Four screws hold and centre a titanium cover plate on the titanium housing of a cryostat instrument; that makes 1,200 a year. The plate is 1.5 mm thick. Each of its holes is 1.7 mm, countersunk at 90 degrees to 3.4 mm at the front face. Behind it, the housing has an M1.6 thread, 4.5 mm deep from the plate's rear face; its 1.25 mm core hole runs on through the housing, so that no gas is trapped behind the screw. Heads must stay below the plate's front. The joint carries only a few newtons, but it is cooled to 4 K, sits in vacuum and in 30 T, and is undone for service, when the threads must still turn freely without grease.

Titanium in titanium galls when dry, and even stainless steel can turn magnetic when cold. Beryllium copper avoids both. It shrinks more than titanium, but this doesn't tighten the joint: the cone's apex lies 1.7 mm below the plate's front, 0.2 mm inside the housing, where the thread begins. The head therefore sinks into its seat by about as much as the shank shortens, and the screw keeps about the tension it was given. The screw is turned from bar, threaded and slotted with a saw.

The 90 degree cone centres the plate. The head is 3 mm across against a 3.4 mm sink, so it sits 0.1 mm below the face. Its slot is 0.7 mm wide and 0.3 mm deep.

The shank is 3.5 mm long and threaded to the head. It puts 2.9 mm into the housing, about eight turns at 0.35 mm pitch, and stops 1.6 mm short of the thread's end. A 0.2 mm chamfer leads it in.

The part in build123d (millimetres):

```python
"""Plate screw."""

from build123d import *

EDGE = 0.2
M16 = 1.6
PLATE_SCREW = dict(d=M16, length=3.5, head_d=3, head_h=0.8, slot_w=0.7, slot_h=0.3)
ON_TOP = (Align.CENTER, Align.CENTER, Align.MIN)
BELOW = (Align.CENTER, Align.CENTER, Align.MAX)


def slotted_screw(d, length, head_d, head_h, slot_w, slot_h, countersunk=False):
    """The origin lies under the head, and the shank points to -z."""
    with BuildPart() as screw:
        Cylinder(head_d / 2, head_h, align=ON_TOP)
        if countersunk:
            chamfer(screw.edges().sort_by(Axis.Z)[0], (head_d - d) / 2)
        Cylinder(d / 2, length, align=BELOW)
        chamfer(screw.edges().sort_by(Axis.Z)[0], EDGE)
        with Locations((0, 0, head_h)):
            Box(2 * head_d, slot_w, slot_h, align=BELOW, mode=Mode.SUBTRACT)
    return screw.part


result = slotted_screw(**PLATE_SCREW, countersunk=True)
```
